We need the spring contact that joins the negative face of a CR2450 coin cell to a circuit board in a hand-held instrument. The cell's face lies parallel to the board, 1.3 mm in front of it; its negative cap is 22 mm across. The contact is soldered in a 1.3 mm hole through the 1 mm board, and the cap's centre lies 3.95 mm above that hole. The cell slides in from below, parallel to the board, and must not catch on the contact going in or out. Behind the board a steel slide passes at 1.2 mm, so little may stick out there. Current is under 1 mA, at room temperature. Contact must hold when the instrument is shaken. We build 2,000 a year, one in each.

The cell arrives edge first, so the contact is a ramp that rises in the direction of travel. It is cut from 0.2 mm phosphor bronze strip, which springs and solders well, then bent and nickel plated.

A 2 mm foot lies flat on the board. From it a leaf 6 mm wide and 10 mm long rises at 7.5°. Drawn so, its crest stands about 1.5 mm off the board, 0.2 mm more than the cell allows, and unloaded it springs 3° further, so the cell always bends it back. The last 1.5 mm turns down towards the board, and the cell rubs on a rounded crest instead of a cut edge.

A leg 0.8 mm wide goes through the hole. It reaches 1.3 mm below the foot, so only 0.3 mm shows behind the board, well clear of the slide.

The part in FreeCAD (millimetres):

```python
"""Minus contact. A foot on the board and a leaf that rises under the cell.

z stands off the board's front, and y runs up the board, the way the cell slides in.
The origin lies on the board's face, 0.55 mm above the centre of the hole.
The leaf is drawn part sprung, at 7.5 degrees to the board; unloaded it stands at 10.5, and is bent to that.
"""

import math

import FreeCAD as App
import Part
from FreeCAD import Vector

STRIP = 0.2
MINUS_W = 6
MINUS_LEGS = (2, 10, 1.5)
MINUS_BENDS = (7.5, -25)
LEG_W = 0.8
LEG_L = 1.3


def bent_strip(width, *points):
    """Strip along (y, z) points, centred on x = 0, with its bends rounded."""
    points = [Vector(-width / 2, y, z) for y, z in points]
    directions = [(b - a).normalize() for a, b in zip(points, points[1:])]
    normals = [Vector(1, 0, 0).cross(d) for d in directions]

    sides, starts, ends = [], [], []
    for offset in (-STRIP / 2, STRIP / 2):
        side = []
        start = points[0] + normals[0] * offset
        end = points[-1] + normals[-1] * offset
        starts.append(start)
        ends.append(end)
        for i, corner in enumerate(points[1:-1]):
            n1, n2 = normals[i], normals[i + 1]
            middle = (n1 + n2).normalize()
            # positive for a bend towards the normal, negative away from it
            radius = math.copysign(3.5 * STRIP, directions[i + 1].dot(n1))
            centre = corner + middle * (radius / middle.dot(n1))
            a, b, c = [centre - n * (radius - offset) for n in (n1, middle, n2)]
            side.append(Part.LineSegment(start, a).toShape())
            side.append(Part.Arc(a, b, c).toShape())
            start = c
        side.append(Part.LineSegment(start, end).toShape())
        sides.append(side)

    lower, upper = sides
    start_cap = Part.LineSegment(*starts).toShape()
    end_cap = Part.LineSegment(*ends).toShape()
    profile = Part.Face(Part.Wire([*lower, end_cap, *reversed(upper), start_cap]))
    return profile.extrude(Vector(width, 0, 0))


def solder_leg():
    """From the end of a contact's foot down through the board."""
    return bent_strip(LEG_W, (-3.5 * STRIP, -LEG_L), (-3.5 * STRIP, STRIP / 2), (1, STRIP / 2))


width = MINUS_W
legs = MINUS_LEGS
bends = MINUS_BENDS

points, angle = [(0, STRIP / 2)], 0
for leg, bend in zip(legs, (*bends, 0)):
    y, z = points[-1]
    points.append((y + leg * math.cos(math.radians(angle)), z + leg * math.sin(math.radians(angle))))
    angle += bend
contact = bent_strip(width, *points).fuse(solder_leg()).removeSplitter()

result = contact
Part.show(result)
```
